This is the moving bolt of a drone's battery hatch. A fingertip draws it forward to open; pushing the hatch down must shut it.

Datum: the front edge of the fixed tail roof, at the outer surface. x is forward, depth is down.
- Tail roof and hatch roof: both 2 mm thick. The bolt catches under the tail roof, which is free for 7 mm behind its edge.
- Hatch window: x 11.5 to 45.5, 34 mm wide.
- Tray under the hatch: floor at depth 11.1. Its room is 40.6 mm wide from x 14.5 to 37.5. Ahead of that it narrows to 34 mm, and behind it to a 20.6 mm slot for the tongue, 24.8 mm wide at its bevelled mouth. These shoulders stop the bolt and allow it 7 mm of travel.
- Spring: 5 mm outside diameter, on the centreline at depth 5.7. It pushes rearward with about 6 N shut and 12 N drawn. Its far end bears at x 48.5, and it is 24 mm long when shut.

The hatch weighs 0.14 kg and holds nothing else. Rain and grit get in through the window. 100 a year.

A bolt that rubs on nylon and gets wet should neither swell nor rust. I mill it from 6061 from two sides, drill the spring's seat in a jig and tumble it.

The tongue is 20 mm wide and reaches 4 mm under the tail roof. The 7 mm travel frees it with 3 mm to spare. Its underside has a ramp 30° from upright and 4.5 mm deep, more than the 4 mm overlap, so the roof's edge can push it fully back as the hatch comes down.

Ahead of the tongue the body widens to 40 mm. It runs under the hatch roof with 0.3 mm of play, and the window is only 34 mm wide, so the slider can't come out upward. A 32 mm wide pad stands up in the window, 0.5 mm below the outer surface. The open part of the window ahead of it gives the pad room to move.

The spring sits in a 5.5 mm hole, 6 mm deep, in the front face. A 5 mm blind hole marks the pad.

A smooth pad alone gives a fingertip too little hold. Its rear edge stands only 1.8 mm above the tongue, in a 3 mm gap. Freeing the tongue takes over 9 N. With a friction of about 0.3 under a wet finger and 0.2 between bolt and nylon, that means pressing with over 90 N. So the pad has a rib along its front edge, 3 mm thick and 3 mm high, for the finger to push against. The rib stands 2.5 mm above the outer surface, and with the bolt fully drawn it is still 8 mm short of the window's front end.

CAD program (CadQuery, mm):

```python
"""Latch slider. Its tongue and its two ledges run under the hatch's roof; the pad between them stands in the window.

The brief's datum lies at x -179.5, z 490 here, and z points up."""

import math
import cadquery as cq

TOP, SKIN = 490, 2
SLIDER = (-165, -149, 16)
SLIDER_Z = 479
SLIDER_TOP = TOP - 0.5
SLIDER_HOLE = (-157, -11, 5, 4.5)
SLIDER_RIB = (3, 3)  # thickness and height
TONGUE_TIP, TONGUE_W, TONGUE_TOP, SLIDER_LEDGE = -183.5, 20, TOP - SKIN - 0.3, 20
SLIDER_RAMP, RAMP_ANGLE = 4.5, 30  # from the upright
SPRING_D = 5
SPRING_Z = 484.3
SPRING_SEAT = 6


def both_sides(half):
    """A half outline on +y, completed by its mirror image."""
    return half + [(x, -y) for x, y in half[::-1]]


back, front, half = SLIDER
plan = both_sides([(front, SLIDER_LEDGE), (back, SLIDER_LEDGE), (back, TONGUE_W / 2), (TONGUE_TIP, TONGUE_W / 2)])
slider = (
    cq.Workplane("XY", origin=(0, 0, SLIDER_Z))
    .polyline(plan)
    .close()
    .extrude(TONGUE_TOP - SLIDER_Z)
    .edges("|Z")
    .filter(lambda e: abs(e.Center().x - back) < 0.01 and abs(e.Center().y) < half)
    .fillet(2.2)
    .edges("|Z and (>Y or <Y)")
    .fillet(1)
)

pad = (
    cq.Workplane("XY", origin=((back + front) / 2, 0, TONGUE_TOP))
    .rect(front - back, 2 * half)
    .extrude(SLIDER_TOP - TONGUE_TOP)
    .edges("|Z")
    .fillet(1)
)

# the fingertip pushes against it
rib = (
    cq.Workplane("XY", origin=(front - SLIDER_RIB[0] / 2, 0, SLIDER_TOP))
    .rect(SLIDER_RIB[0], 2 * half)
    .extrude(SLIDER_RIB[1])
    .edges("|Z and >X")
    .fillet(1)
)

# lead-in, so that the hatch can be pushed shut
ramp = (
    cq.Workplane("XZ")
    .polyline([
        (TONGUE_TIP, SLIDER_Z),
        (TONGUE_TIP + SLIDER_RAMP, SLIDER_Z),
        (TONGUE_TIP, SLIDER_Z + SLIDER_RAMP / math.tan(math.radians(RAMP_ANGLE))),
    ])
    .close()
    .extrude(half, both=True)
)

spring_seat = cq.Workplane("YZ", origin=(front, 0, SPRING_Z)).circle((SPRING_D + 0.5) / 2).extrude(-SPRING_SEAT)
hole = cq.Workplane("XY", origin=(*SLIDER_HOLE[:2], SLIDER_TOP)).circle(SLIDER_HOLE[2] / 2).extrude(-SLIDER_HOLE[3])

result = slider.union(pad).union(rib).cut(ramp).cut(spring_seat).cut(hole)
```
